The camera face of a low-priced drone needs a bright trim that makes it look like a dearer one. It carries no load, but gets fingers, grass and the odd bump.

Origin at the middle of the face, y up. The face is flat and symmetrical. Its right-hand corners are at (7.3, -11.3), (8.6, 0.2), (12, 7.8) and (9.6, 11.3) mm. The outer 1.1 mm is the housing's rim; a dark plate lies flush inside it. The joint between them is 0.1 mm wide, but 0.5 mm along the bottom, where the plate is set back for its gate. The camera's lens is 6.6 mm across at (0, -4.7). Two smoked windows of 5.4 mm sit at (±5.2, 6.3). All three must stay uncovered, and the trim should give each its own field.

The face tilts close to its surroundings, so stay within its outline and no more than 1.5 mm proud. One per drone: 100,000 a year.

A thin frame with a divider like an upside-down Y gives each of the three windows its own field. All bars are 1.1 mm thick and about 1.1 mm wide, except the lower one, which is 1.5 mm wide. The gate is on that one, so the melt runs evenly from it through the others and the frame stays flat.

The outer edge is set 0.2 mm inside the face, which hides small errors when it is glued on. The frame then lies mostly on the housing's rim and just covers the joint round the dark plate. Along the bottom the joint reaches 1.6 mm in from the face's edge; a bar 1.1 mm wide would reach only 1.3 mm and leave a gap of 0.3 mm in sight. The lower bar is therefore 1.5 mm wide: it reaches 1.7 mm in, 0.1 mm past the joint, and stays 1.6 mm from the camera's lens. The divider's centre is 2.5 mm above the middle of the face. Apart from the lower bar, the frame stays 3 mm from the camera's lens; it stays 1 mm from the smoked windows.

The bright finish decides the material: plating-grade ABS takes chrome well. A metal frame would need its own polishing and bring nothing else. The back is flat for the mould's parting and the glue, and the gate is on the lower bar. With upright sides the frame would cling to the steel in its three openings, and chrome builds up on sharp edges, where fingers and bumps find it. So the sides have 1° of draft, narrowing to the front, which takes 0.02 mm from each, and the front edges a radius of 0.3 mm. The corners of the openings are rounded by 0.3 mm too, so that the edge's radius runs round them unbroken.

The model, in build123d:

```python
"""Camera bezel. A bright frame of three lights. Its back lies on the face, at z = 9.5; z = 0 is at the axis that the camera tilts about."""

import math
from build123d import *

CUT = Mode.SUBTRACT
FACE = [(7.3, -11.3, 1.2), (8.6, 0.2, 3), (12, 7.8, 0.8), (9.6, 11.3, 0.8)]
FACE_Z = 9.5
BEZEL_T, BEZEL_BAR, BEZEL_SILL, BEZEL_KNOT = 1.1, 1.1, 1.5, 2.5  # the sill is the lower bar; it covers the wider joint there
BEZEL_EDGE, DRAFT = 0.3, 1.0  # radius of the front edges and of the openings' corners; degrees


def both(half):
    """A whole outline from its right half."""
    return [*half, *((-p[0], *p[1:]) for p in reversed(half) if p[0])]


def corners(outline):
    return zip([outline[-1], *outline[:-1]], outline, [*outline[1:], outline[0]])


def inset(outline, by):
    """The outline moved in by so much; a third number in a point is its corner radius."""
    hand = math.copysign(1, sum(a[0] * b[1] - b[0] * a[1] for a, b, _ in corners(outline)))
    moved = []
    for a, b, c in corners(outline):
        u, v = Vector(b[0] - a[0], b[1] - a[1]).normalized(), Vector(c[0] - b[0], c[1] - b[1]).normalized()
        step = Vector(-u.Y - v.Y, u.X + v.X) * (hand * by / (1 + u.dot(v)))
        rest = b[2:]
        if len(b) == 3 and b[2]:
            rest = (max(b[2] - by * hand * math.copysign(1, u.cross(v).Z), 0.2),)
        moved.append((b[0] + step.X, b[1] + step.Y, *rest))
    return moved


def sketch(outline, z=0, on=Plane.XY):
    """A face from corner points (x, y, radius)."""
    bends = []
    for a, b, c in corners(outline):
        at = Vector(b[0], b[1], z)
        u, v = (Vector(a[0], a[1], z) - at).normalized(), (Vector(c[0], c[1], z) - at).normalized()
        reach = (b[2] if len(b) > 2 else 0) / math.tan(math.radians(u.get_angle(v) / 2))
        bends.append((at + u * reach, at + v * reach, -u if reach > 1e-6 else None))
    edges = []
    for _, (start, end, way), following in corners(bends):
        edges += [Edge.make_tangent_arc(start, way, end)] if way else []
        edges.append(Edge.make_line(end, following[0]))
    return on * Face(Wire(edges))


def pad(outline, draft=DRAFT, mode=Mode.ADD):
    """An outline on the face, drawn to the frame's front; it narrows on the way by the draft."""
    lean = BEZEL_T * math.tan(math.radians(draft))
    loft([sketch(outline, FACE_Z), sketch(inset(outline, lean), FACE_Z + BEZEL_T)], ruled=True, mode=mode)


# Each opening is drawn on the middle lines of the bars round it, at the wider sill on a line above its middle, and moved in by half of BEZEL_BAR.
foot, waist, elbow, brow = (p[:2] for p in inset(both(FACE), 0.2 + BEZEL_BAR / 2)[:4])
knot, sill = (0, BEZEL_KNOT), (foot[0], foot[1] + BEZEL_SILL - BEZEL_BAR)
right = [knot, waist, elbow, brow, (0, brow[1])]
left = [(-x, y) for x, y in right[::-1]]

with BuildPart() as bezel:
    pad(inset(both(FACE), 0.2))
    for opening in (both([sill, waist, knot]), right, left):
        pad([(*p, BEZEL_EDGE) for p in inset(opening, BEZEL_BAR / 2)], -DRAFT, CUT)
    fillet(bezel.edges().group_by(Axis.Z)[-1], BEZEL_EDGE)

result = bezel.part
```
